A 10.1 inch touchscreen sits under an opening in the robot's top cap, sealed by a foam gasket between the cap and the glass. Your part holds the screen up from below and keeps the gasket squeezed.

Take the screen's centre as datum. Its back has a VESA 75 pattern with M4 threads. The cap has four moulded bosses for 3.5 mm tapping screws at (±80, ±82). Their seats lie level with the screen's back when the 3 mm foam is squeezed to 2. A USB-C plug goes into the edge of the screen's raised back at (-20, 45) and points along +y. There is about 30 mm of room underneath.

The screen weighs half a kilo; beyond that there is only the foam's push and a guest's finger. It is fitted with the cap upside down on the bench. 2,000 a year.

Because the bosses' seats and the screen's back lie in one plane, a flat plate sets the gasket's squeeze by itself. There is nothing to bend or adjust: tighten the screws and the foam is at 2 mm.

It is laser-cut from 3 mm 5052 aluminium, 176 × 180 mm, just enough to take in the bosses. Four 3.9 mm holes pass the tapping screws and four of 4.5 the M4 screws into the screen.

A notch 96 mm wide comes in from the edge to 47 mm from the centre, so the USB plug and its cable have a free way out. The opposite edge has the same notch, so the plate fits either way round. What remains is a strip of 40 mm along each side, joined by a band that carries the VESA holes. A 56 × 50 window in the middle takes out metal that holds nothing.

The part in build123d (millimetres):

```python
"""Screen plate."""

import math
from functools import cache
from build123d import *

SCREEN_Y = 52
CLEAR = {3: 3.4, 4: 4.5, 5: 5.5, 6: 6.6, 8: 9}
SCREEN_BOSSES = [(s * 80, SCREEN_Y + t * 82) for s in (-1, 1) for t in (-1, 1)]
SCREEN_PLATE, SCREEN_PLATE_T = (176, 180), 3
VESA = 75  # VESA 75, M4
Z = Vector(0, 0, 1)
CUT = Mode.SUBTRACT
BOTH = (-1, 1)


def four(x, y):
    """The corners of a centred pattern."""
    return [(s * x, t * y) for s in BOTH for t in BOTH]


def pegs(points, way, d, length, flare=0, mode=Mode.ADD):
    """A cylinder from each point along way; flare widens it by that angle."""
    far = d / 2 + length * math.tan(math.radians(flare))
    planes = [Plane(p, z_dir=way) for p in points]
    add([Solid.make_cone(d / 2, far, length, p) if flare else Solid.make_cylinder(d / 2, length, p) for p in planes], mode=mode)


def holes(points, way, d, depth, flare=0):
    pegs(points, way, d, depth, flare, CUT)


def rounded(plane, w, h, r, middle=(0, 0)):
    with BuildSketch(plane) as s:
        with Locations(middle):
            RectangleRounded(w, h, r)
    return s.sketch


def pierce(points, d, t, z=0):
    """Holes through a level plate."""
    holes([(x, y, z) for x, y in points], Z, d, t)


def shifted(points, by):
    return [(x + by[0], y + by[1]) for x, y in points]


@cache
def make_screen_plate():
    """Presses the screen up against its gasket; the notches leave room for its plug."""
    t = SCREEN_PLATE_T
    with BuildPart() as p:
        extrude(rounded(Plane.XY, *SCREEN_PLATE, 6), amount=t)
        pierce(shifted(SCREEN_BOSSES, (0, -SCREEN_Y)), 3.9, t)
        pierce(four(VESA / 2, VESA / 2), CLEAR[4], t)
        extrude(rounded(Plane.XY, 56, 50, 6), amount=t, mode=CUT)
        for s in BOTH:
            extrude(rounded(Plane.XY, 96, 86, 10, (0, s * SCREEN_PLATE[1] / 2)), amount=t, mode=CUT)
    return p.part


result = make_screen_plate()
```
